This plate ties the four arms of a 1.2 kg quadcopter together from below and carries its battery current. 5,000 a year. Datum: plate centre, x right, y forward. Arms lie at 45°, 135°, 225° and 315°; "along" and "across" are measured on each arm.

- Arm and leg share M2.5 screws at 55 along, ±10.25 across. Round each screw, a metal insert in the arm and a brass bush in the leg bear on the plate, each about 4 mm across.
- Locating pegs, 2 mm: arm at 57.4, ±13.1; leg at 51.5, ±13.
- Each arm pulls outward with 38 N at full thrust.
- Solder lands: 36.5 along, ±7.5 across on each arm; battery at x 36, y ±7.5. Total 48 A at 11.1 V.
- A 46 mm wide pack hangs below on a 20 mm strap centred at y −10, pulling 11 N.
- A tie must hold the battery leads at the right edge, near x 56.
- Front and rear need strapping places at y ±69, for a receiver and a 0.3 kg payload.

The part must be both structure and conductor, so it is FR4 from a circuit-board supplier: copper on both faces carries the current, and routing gives the outline at no tooling cost. It is 2 mm thick. The model shows no copper. On both faces it is etched away in a 6 mm circle round each screw hole, and the holes are unplated. The screw joins the insert above to the bush below, so copper that ran up to the 3 mm hole would lie under both and could short the pack. The circle keeps it 1 mm clear of their 4 mm ends.

The body is 118 mm wide, with 56 mm tabs that bring the length to 180 mm and reach the strapping places. Each tab has two 30 × 4.5 mm slots, 35 mm apart. The strap slots are 23 × 3 mm and stand 45 mm apart, so the strap runs almost straight up the sides of the 46 mm pack.

Screw holes are 3 mm. Peg holes are 2.1 mm, so the pegs locate and the screws only clamp. The side window leaves a 5.5 mm strip at the right edge, which the lead tie wraps. The inner corners at the tabs are rounded to 5 mm, because the payload bends the plate there. Further windows and slots open the middle.

The model, in CadQuery:

```python
"""Lower plate."""

import cadquery as cq

PLATE_T = 2
LOW_SCREWS = [(55, 10.25), (55, -10.25)]
SCREW_HOLE = 3  # for M2.5; unplated, with no copper in a 6 mm circle round it on either face
PEG_HOLE = 2.1
ARM_PEGS, LEG_PEGS = [(57.4, 13.1), (57.4, -13.1)], [(51.5, 13), (51.5, -13)]
LOW_L, LOW_W, LOW_SIDE, TAB_W, TAB_ROOT, TAB_CHAMFER = 180, 118, 54, 56, 58, 5
LOW_SIDE_R, TAB_ROOT_R = 16, 5
LOW_WINDOW, SIDE_WINDOW_X, END_WINDOW_Y = (33, 12), 47.5, 44.5
ARM_WINDOW = (48.3, 11)
TAB_SLOT, TAB_SLOT_AT = (30, 4.5), (17.5, 69)
SLOT_W, INNER_SLOT_X, INNER_SLOT_L, MIDDLE_SLOT_L = 3, 9.5, 27, 37
STRAP_SLOT_X, STRAP_SLOT_L = 22.5, 23  # over the pack's sides and its middle: drawn to 15 N, the strap lifts with 27 N, where the pack weighs 11 N at full thrust
PACK_Y = -10

quarter = [(LOW_W / 2, LOW_SIDE / 2), (TAB_W / 2, TAB_ROOT), (TAB_W / 2, LOW_L / 2 - TAB_CHAMFER), (TAB_W / 2 - TAB_CHAMFER, LOW_L / 2)]
half = quarter + [(-x, y) for x, y in quarter[::-1]]
plate = (
    cq.Workplane("XY")
    .polyline(half + [(-x, -y) for x, y in half])
    .close()
    .extrude(PLATE_T)
    .edges("|Z")
    .filter(lambda e: abs(e.Center().x) > LOW_W / 2 - 1)
    .fillet(LOW_SIDE_R)
    .edges("|Z")
    .filter(lambda e: abs(abs(e.Center().y) - TAB_ROOT) < 0.1)
    .fillet(TAB_ROOT_R)
)

side_windows = (
    cq.Workplane("XY")
    .pushPoints([(SIDE_WINDOW_X, 0), (-SIDE_WINDOW_X, 0)])
    .rect(LOW_WINDOW[1], LOW_WINDOW[0])
    .extrude(PLATE_T)
    .edges("|Z")
    .fillet(2.5)
)
end_windows = (
    cq.Workplane("XY")
    .pushPoints([(0, END_WINDOW_Y), (0, -END_WINDOW_Y)])
    .rect(*LOW_WINDOW)
    .extrude(PLATE_T)
    .edges("|Z")
    .fillet(2)
)
arm_windows = (
    cq.Workplane("XY")
    .polarArray(ARM_WINDOW[0], 45, 360, 4)
    .rect(ARM_WINDOW[1], ARM_WINDOW[1])
    .extrude(PLATE_T)
    .edges("|Z")
    .fillet(1)
)
plate = plate.cut(side_windows).cut(end_windows).cut(arm_windows)

slots = (
    cq.Workplane("XY")
    .rarray(2 * TAB_SLOT_AT[0], 2 * TAB_SLOT_AT[1], 2, 2)
    .slot2D(*TAB_SLOT, 90)
    .pushPoints([(INNER_SLOT_X, 0), (-INNER_SLOT_X, 0)])
    .slot2D(INNER_SLOT_L, SLOT_W, 90)
    .pushPoints([(0, 0)])
    .slot2D(MIDDLE_SLOT_L, SLOT_W, 90)
    .pushPoints([(STRAP_SLOT_X, PACK_Y), (-STRAP_SLOT_X, PACK_Y)])
    .slot2D(STRAP_SLOT_L, SLOT_W, 90)
    .extrude(PLATE_T)
)
plate = plate.cut(slots)

for angle in (45, 135, 225, 315):
    holes = (
        cq.Workplane("XY")
        .transformed(rotate=(0, 0, angle))
        .pushPoints(LOW_SCREWS)
        .circle(SCREW_HOLE / 2)
        .pushPoints(ARM_PEGS + LEG_PEGS)
        .circle(PEG_HOLE / 2)
        .extrude(PLATE_T)
    )
    plate = plate.cut(holes)

result = plate
```
